- Fixes one landing leg to the flat plastic floor of a drone.
- Datum: the point where the leg's axis meets the floor; x outward, z up.
- The leg is an 18 mm tube that splays outward by 22 degrees. Its upper end stops 12.7 mm from the datum, measured along the leg.
- The floor has four M4 inserts at x = -29 and -10, y = ±19.
- The flat of the floor ends outboard along an edge from (14, -7) to (4.1, 2.2) and on to (-1.2, 22.5), where it bends up into the wall. On two of the four legs this edge is mirrored in y.
- Worst landing: 406 N upward at the foot, 145 mm further out than the datum.
- In flight the tank and battery hang on the four legs. The 10 kg of liquid and the 4.2 kg battery alone pull each leg down with 35 N, and more in a climb.
- A depot must be able to change the leg with hand tools.
- Mud, washing and crop chemicals.
- 12,000 a year.

The landing force tips the seat about its outermost support and pulls on the screws, which all lie inboard. The flange therefore reaches 14 mm outboard, but the floor backs it that far at one corner only, so the seat tips askew, about the line from (14, -7) to (-1.2, 22.5). The foot lies 120 mm from that line, and the moment is 406 x 120 mm, or 49 N m. The screws lie 44, 27, 26 and 9 mm from it, and the farthest, one of the inner two, takes 49,000 x 44 / (44² + 27² + 26² + 9²), or about 630 N.

The seat is moulded in glass-filled nylon: a 24 mm collar under a slanting flange 4 mm thick, with a gusset on the inboard side. The leg enters 37 mm. A slit and two M3 screws across it clamp the tube, so it comes out without drilling or glue. In flight only this clamp keeps the leg, and the tank with it, from dropping. At 0.5 N m beyond the nut's own drag each screw pulls with 0.5 / (0.2 x 0.003), or 830 N. With a friction of 0.15 on both sides of the tube the two hold 2 x 2 x 0.15 x 830, or about 500 N, against 35 N at rest.

The core for the leg pulls along the leg's axis, and the screw holes run the same way. The screws stand upright, so the holes are oblong, 5.6 x 4.3 mm, to let them pass.

The part in CadQuery (millimetres):

```python
"""Leg seat. A slit collar along Z under a slanting flange."""

import math
import cadquery as cq

DRAFT = 1
LEAD_IN = 0.6
CLEAR = {3: 3.4, 4: 4.5, 5: 5.5}  # clearance holes, ISO 273 medium
ARM_Z = 417
FLOOR_Z = -42
LEG_D = 18
LEG_WALL = 1.5
SPLAY = 22
PAD = (33, 162)
SKID_Z = PAD[0] / 2
LEG_SPAN = (ARM_Z + FLOOR_Z - SKID_Z) / math.cos(math.radians(SPLAY))  # skid axis to floor
LEG_START = 19
LEG_L = 355
COLLAR_D = 24
SLIT = 1.6
EAR_R = 14
EAR_HALF = 6
SEAT_T = 4
SEAT_L = 50
SEAT_HEEL = -35
SEAT_EARS = (-27, -43)
SEAT_SCREWS = [(x, y) for x in (-29, -10) for y in (-19, 19)]


def tan(degrees):
    return math.tan(math.radians(degrees))


def turned(profile, plane="XZ"):
    """A solid of revolution from (radius, station) corners, about the plane's local y."""
    return cq.Workplane(plane).polyline(profile).close().revolve(360, (0, 0, 0), (0, 1, 0))


def boss(d, root, top, draft=DRAFT):
    """A round boss along Z that has its diameter at the top and widens toward the root."""
    return turned([(0, root), (d / 2 + abs(top - root) * tan(draft), root), (d / 2, top), (0, top)])


def socket_bore(d, floor, mouth):
    """A blind bore with a lead-in at its mouth."""
    lead = math.copysign(LEAD_IN, mouth - floor)
    return turned([(0, floor), (d / 2, floor), (d / 2, mouth - lead), (d / 2 + LEAD_IN, mouth), (0, mouth)])


def clamp_ear():
    """A screw boss across a collar's slit, tied to the collar; the collar's axis is Z and the slit lies toward +X."""
    return (
        cq.Workplane("XZ")
        .center(EAR_R - 4, 0)
        .slot2D(8 + 9, 9)
        .extrude(EAR_HALF, taper=DRAFT)
        .mirror("XZ", union=True)
    )


def ear_hole():
    """The screw's hole in an ear, with room for head and nut."""
    return turned(
        [(0, -15), (3.7, -15), (3.5, -EAR_HALF), (CLEAR[3] / 2, -EAR_HALF), (CLEAR[3] / 2, EAR_HALF), (3.5, EAR_HALF), (3.7, 15), (0, 15)],
        "XY",
    )


LEG_TOP = LEG_START + LEG_L - LEG_SPAN  # along the leg, from the body's floor
SEAT_SLOTS = [
    (x * math.cos(math.radians(SPLAY)) - SEAT_T / 2 * math.sin(math.radians(SPLAY)), y)
    for x, y in SEAT_SCREWS
]


def seat_slit():
    top = SEAT_EARS[0] + 9
    grow = (top + SEAT_L) * tan(0.6)
    return (
        cq.Workplane("XY", origin=(EAR_R, 0, -SEAT_L))
        .rect(20 + 2 * grow, SLIT - 0.4 + 2 * grow)
        .workplane(offset=top + SEAT_L)
        .rect(20, SLIT - 0.4)
        .loft(ruled=True)
    )


# the flange's edges run along the leg, its faces slant
outline = (
    cq.Workplane("XY")
    .polyline([(SEAT_HEEL, -25), (-4, -25), (14, -9), (14, 9), (-4, 25), (SEAT_HEEL, 25)])
    .close()
    .val()
)
plan = cq.Face.makeFromWires(outline)
plan = plan.fillet2D(5, plan.Vertices())
flange = cq.Workplane(
    obj=cq.Solid.extrudeLinear(plan, cq.Vector(SEAT_T * tan(SPLAY), 0, -SEAT_T))
).rotate((0, 0, 0), (0, 1, 0), SPLAY)

gusset = (
    cq.Workplane("XZ")
    .polyline([(-25, 8), (-11, -22), (-11, 2)])
    .close()
    .workplane(offset=1.5)
    .polyline([(-24.9, 8), (-11, -21.8), (-11, 2)])
    .close()
    .loft(ruled=True)
    .mirror("XZ", union=True)
)

above = (
    cq.Workplane("XY")
    .box(100, 100, 50, centered=(True, True, False))
    .rotate((0, 0, 0), (0, 1, 0), SPLAY)
)

seat = (
    cq.Workplane("XY", origin=(0, 0, -SEAT_L))
    .circle(COLLAR_D / 2)
    .extrude(SEAT_L + 10)
    .union(gusset)
    .cut(above)
    .union(flange)
)
for z in SEAT_EARS:
    seat = seat.union(clamp_ear().translate((0, 0, z)))
for z in SEAT_EARS:
    seat = seat.cut(ear_hole().translate((EAR_R, 0, z)))

# oblong, so that the slanting screws pass
slots = cq.Workplane("XY").pushPoints(SEAT_SLOTS).slot2D(5.6, 4.3).extrude(SEAT_L, both=True)

seat = (
    seat.cut(socket_bore(LEG_D, LEG_TOP, -SEAT_L))
    .cut(seat_slit())
    .cut(boss(LEG_D - 2 * LEG_WALL, 10, LEG_TOP, 3))
    .cut(slots)
)

result = seat
```
